- Fixed piece between two turning rings of a padlock. Datum: left face, core axis.
- The rings' faces are 9 mm apart; each needs about 0.15 mm of play.
- Sits on a 16 mm round core with a groove on top. Bolt teeth, 4 mm thick and reaching 10.6 mm from the axis, pass above the groove.
- A 3 mm ball and a spring (3 mm outside, 6.6 mm free, about 3.5 mm solid) push left on the ring, 12 mm from the axis, 30° below horizontal at the front. The ring's dimples are 0.8 mm deep.
- The core has a blind hole at the back, opposite mid-gap, for a 4 × 10 mm dowel whose tip ends 4.5 mm from the middle plane.
- Body section to match: 29 mm wide, 18 mm sides, 18° roofs, radii 6 mm at ridges and 2.5 mm at eaves.
- Load: 1 kN to the right from the left ring; no slip or turn.
- 240 a year, sheltered and oiled.

If it floated, the rings' plays would add up, so it must be locked to the core. One dowel does that, in a 3.98 mm reamed hole at mid-length. It shears at 1,000 / 12.6 = 80 MPa and ends flush with the side, 14.5 mm out.

The piece is milled from mild steel bar to the body's section, 8.7 mm long, leaving 0.15 mm at each ring. The bore is 16.1 mm, to slide on. A passage 5 mm wide, reaching 11.2 mm from the axis, gives the teeth 0.5 mm a side and 0.6 mm above, and leaves 2.2 mm of roof.

The ball's pocket is 3.2 mm wide and 7.5 mm deep from the left face, with a 1.2 mm floor. With the ball flush, the spring still has about 4.9 mm of room, clear of solid. Pocket in front and dowel behind never meet. It is tumbled, blackened and oiled.

The part in CadQuery (millimetres):

```python
"""Spacer."""

from math import cos, radians, sin, tan
import cadquery as cq

BODY_W, BODY_SIDE, ROOF = 29, 18, 18
RIDGE_R, EAVE_R = 6, 2.5
RING_L = 16
RING_PITCH = 25
END_PLAY = 0.15  # at each face of a ring; its neighbours are dowelled, so the plays can't add up
GATE_W = 5
GATE_TO = 11.2
GATE_R = 1.6
SPACER_L = RING_PITCH - RING_L - 2 * END_PLAY
SLIP_BORE = 16.1
DOWEL_HOLE = 3.98  # reamed under size, for a press fit
DETENT_R = 12
DETENT_ANGLE = 210
POCKET_D, POCKET_L = 3.2, 7.5
DETENT = (DETENT_R * cos(radians(DETENT_ANGLE)), DETENT_R * sin(radians(DETENT_ANGLE)))


def apex(width, side):
    return side / 2 + width / 2 * tan(radians(ROOF))


def section(width=BODY_W, side=BODY_SIDE, ridge_r=RIDGE_R, eave_r=EAVE_R):
    """The body's six-sided section."""
    w, s, a = width / 2, side / 2, apex(width, side)
    sketch = (
        cq.Sketch()
        .polygon([(w, -s), (w, s), (0, a), (-w, s), (-w, -s), (0, -a), (w, -s)])
        .vertices(">Y or <Y")
        .fillet(ridge_r)
        .reset()
    )
    if eave_r:
        sketch = sketch.vertices(">X or <X").fillet(eave_r).reset()
    return sketch


def dowel_place(x, z=0, side=1):
    """A dowel's line, from the lock's middle plane out to the back (1) or to the front (-1)."""
    return cq.Plane(origin=(x, 0, z), xDir=(1, 0, 0), normal=(0, side, 0))


def gate(turn=0):
    """The passage for the teeth; with no turn, as here, it lies over the groove."""
    return (
        cq.Sketch()
        .push([(GATE_TO / 2, 0)])
        .rect(GATE_TO, GATE_W)
        .reset()
        .vertices()
        .fillet(GATE_R)
        .reset()
        .moved(cq.Location((0, 0, 0), (0, 0, 1), 90 - turn))
    )


bore = cq.Workplane("YZ").circle(SLIP_BORE / 2).extrude(SPACER_L)
passage = cq.Workplane("YZ").placeSketch(gate()).extrude(SPACER_L)
pocket = cq.Workplane("YZ").moveTo(*DETENT).circle(POCKET_D / 2).extrude(POCKET_L)
dowel = cq.Workplane(dowel_place(SPACER_L / 2)).circle(DOWEL_HOLE / 2).extrude(BODY_W)

spacer = (
    cq.Workplane("YZ")
    .placeSketch(section())
    .extrude(SPACER_L)
    .cut(bore)
    .cut(passage)
    .cut(pocket)
    .cut(dowel)
)

result = spacer
```
